- Carries the rotor of a 15 W motor and drives the first gear wheel: 0.125 N m at 1,200 r/min, both ways.
- Datum: joint face of motor and gearbox, z = 0, positive into the gearbox.
- Ball bearings, 8 mm bore and 7 mm wide, from z = -72.3 and z = -14.5.
- Rotor core: 10 mm bore, z = -59.5 to -23.5.
- Lip seal for an 8 mm shaft, z = -7 to -2.
- Wheel: 40 teeth, normal module 0.5, 20° left-hand helix, profile shift -0.4, z = 5.2 to 9.2, axis 13.30 mm away; 4:1.
- Another wheel comes within 3.4 mm of the shaft's axis from z = 15.4.
- Bearing and seal go on over the gearbox end.
- 30,000 a year.

A 4:1 mesh with 40 teeth needs 10 on the shaft. That pinion is only 6.7 mm across, too small to bore and mount, so it is cut on the shaft itself. A profile shift of +0.4 avoids undercut, and the bearing and seal still slide over it.

Behind the teeth, a 4.4 mm neck lies just under the 4.47 mm root and lets the hob run out. It is the weak section: a 50 N tooth force, 9 mm away, bends it to 450 / 8.4 = 54 MPa. Alloy steel 42CrMo4 bears that easily and can be induction hardened at pinion and seal track.

The core presses onto a straight-knurled seat, ground to 10.08 mm, against a 12 mm collar, which also stops the front bearing. Seat and 8.005 mm journals are ground so that the rotor runs true. The front bearing, whose bore is 7.992 to 8.000 mm, goes on over the seal track; if that had the journal's 8.005 mm too, the bearing would be pressed over it and could score it. So the track, from z = -7.5 to -1.8, is ground to 7.96-7.98 mm: the bearing passes with 0.012 mm to spare at least, and the seal still has its 8 mm h11 shaft. Turning from a sawn blank suits the stepped shape. The shaft ends at z = 14.5.

CAD program (build123d, mm):

```python
"""Rotor shaft."""

import math
from typing import NamedTuple
from build123d import *

def polar(radius, angle, about=(0, 0)):
    return (about[0] + radius * math.cos(math.radians(angle)), about[1] + radius * math.sin(math.radians(angle)))


FLANGE_T = 7
BODY_L = 70
REAR_Z = -FLANGE_T - BODY_L
EDGE = 0.3  # chamfer of shaft ends and small holes
ROTOR_TIGHT = 0.08  # the ground crests of the knurled seat, drawn plain, over the rotor's punched bore
BEARING_TIGHT = 0.005  # a k5 seat over the ball bearing's bore
SEAL_TRACK_D = 7.97  # within 0.01: the front bearing, 7.992 at least in the bore, passes clear over it


class Ring(NamedTuple):
    bore: float
    outer: float
    width: float


ROTOR_BEARING = Ring(8, 22, 7)  # 608
WAVE_WASHER = Ring(17.8, 21.6, 1.2)  # at its working height; 2.06 free
SHEET = 0.5
SHEETS = 72
STACK = SHEET * SHEETS
STACK_Z = -59.5  # rear face of the rotor core
STACK_TOP = STACK_Z + STACK
ROTOR_BORE = 10
WALL = 2.5
FLOOR_Z = REAR_Z + WALL
SPRING_Z = FLOOR_Z + 1
REAR_BEARING_Z = SPRING_Z + WAVE_WASHER.width
REAR_HUB_Z = REAR_BEARING_Z + ROTOR_BEARING.width
ROTOR_SEAL_Z = -7
FRONT_BEARING_Z = ROTOR_SEAL_Z - 0.5 - ROTOR_BEARING.width
PRESSURE_ANGLE = 20
BACKLASH = 0.04  # off the teeth of each gear


class Gear(NamedTuple):
    module: float
    teeth: int
    shift: float
    helix: float = 0  # + is right-handed

    @property
    def pitch_r(self):
        return self.module * self.teeth / 2 / math.cos(math.radians(self.helix))

    @property
    def tip_d(self):
        return 2 * (self.pitch_r + self.module * (1 + self.shift))

    def twist(self, length):
        return math.degrees(length * math.tan(math.radians(self.helix)) / self.pitch_r)


class Stage(NamedTuple):
    """One mesh. The wheel's shift is the pinion's, negative, so the centre distance stays standard."""

    pinion: Gear
    teeth: int
    width: float
    bore: float

    @property
    def wheel(self):
        return Gear(self.pinion.module, self.teeth, -self.pinion.shift, -self.pinion.helix)

    @property
    def centres(self):
        return self.pinion.pitch_r + self.wheel.pitch_r

    @property
    def ratio(self):
        return self.teeth / self.pinion.teeth


STAGE_1 = Stage(Gear(0.5, 10, 0.4, 20), teeth=40, width=4, bore=6)
OVERLAP = 0.5  # a pinion past its wheel
WHEEL_1_Z = 5.2
PINION_TIP_Z = 14.5
ROTOR_SHAFT = [
    ("rear journal", ROTOR_BEARING.bore + BEARING_TIGHT, REAR_HUB_Z),
    ("lead", ROTOR_BORE - 0.2, STACK_Z),
    ("seat", ROTOR_BORE + ROTOR_TIGHT, STACK_TOP),
    ("collar", 12, FRONT_BEARING_Z),
    ("front journal", ROTOR_BEARING.bore + BEARING_TIGHT, FRONT_BEARING_Z + ROTOR_BEARING.width),
    ("seal track", SEAL_TRACK_D, -1.8),
    ("neck", 4.4, WHEEL_1_Z - OVERLAP),  # the hob's run-out
    ("pinion", STAGE_1.pinion.tip_d, PINION_TIP_Z),
]


def section(points):
    """Half of a round piece's section, from (radius, z) corners; a third number rounds that corner."""
    with BuildSketch(Plane.XZ) as half:
        Polygon(*[point[:2] for point in points], align=None)
        for point in points:
            if len(point) > 2:
                fillet(half.vertices().sort_by_distance((*point[:2], 0))[0], point[2])
    return half.sketch


def shaft_outline(start, steps):
    """The (radius, z) corners of a stepped shaft, with a chamfer on each edge that stands out."""
    corners = []
    for k, (name, d, end) in enumerate(steps):
        before = steps[k - 1][1] if k else 0
        after = steps[k + 1][1] if k + 1 < len(steps) else 0
        rise, fall = (min(EDGE, (d - other) / 2) for other in (before, after))
        corners += [(d / 2 - rise, start), (d / 2, start + rise)] if rise > 0 else [(d / 2, start)]
        corners += [(d / 2, end - fall), (d / 2 - fall, end)] if fall > 0 else [(d / 2, end)]
        start = end
    return [p for k, p in enumerate(corners) if k == 0 or math.dist(p, corners[k - 1]) > 1e-6]


def shaft_section(start, steps):
    return section([(0, start), *shaft_outline(start, steps), (0, steps[-1][2])])


def span(steps, name):
    """From where to where the named step of a shaft runs; not for its first step."""
    k = [step[0] for step in steps].index(name)
    return steps[k - 1][2], steps[k][2]


def tooth_gaps(gear):
    """The gaps that the hob cuts: involute flanks and a round root. A tooth stands on +X."""
    pressure = math.atan(math.tan(math.radians(PRESSURE_ANGLE)) / math.cos(math.radians(gear.helix)))
    base = gear.pitch_r * math.cos(pressure)
    root = gear.pitch_r - gear.module * (1.25 - gear.shift)
    foot, top = max(base, root + 0.2 * gear.module), gear.tip_d / 2 + 0.05
    tooth = (math.pi / 2 + 2 * gear.shift * math.tan(math.radians(PRESSURE_ANGLE))) / gear.teeth - BACKLASH / 2 / gear.pitch_r
    flank = []
    for share in (0, 0.1, 0.35, 0.65, 1):
        radius = foot + share * (top - foot)
        roll = math.acos(base / radius)
        half = tooth + math.tan(pressure) - pressure - (math.tan(roll) - roll)
        flank.append(polar(radius, 180 / gear.teeth - math.degrees(half)))
    other = [(x, -y) for x, y in flank]
    with BuildSketch() as gap:
        with BuildLine():
            Spline(*other)
            Polyline(other[-1], (top, other[-1][1]), (top, flank[-1][1]), flank[-1])
            Spline(*flank)
            ThreePointArc(flank[0], (root, 0), other[0])
        make_face()
    return [Rot(Z=(k + 0.5) * 360 / gear.teeth) * gap.face() for k in range(gear.teeth)]


def hobbed(gear, start, end):
    """What the hob takes out between two levels; a helix winds on from the first."""
    faces = [Pos(Z=start) * gap for gap in tooth_gaps(gear)]
    if gear.helix:
        return [Solid.extrude_linear_with_rotation(face, (0, 0, start), (0, 0, end - start), gear.twist(end - start)) for face in faces]
    return [Solid.extrude(face, (0, 0, end - start)) for face in faces]


start = REAR_BEARING_Z
steps = ROTOR_SHAFT
pinion = STAGE_1.pinion

gaps = hobbed(pinion, *span(steps, "pinion"))
with BuildPart() as shaft:
    revolve(shaft_section(start, steps), Axis.Z)
    add(gaps, mode=Mode.SUBTRACT)

result = shaft.part
```
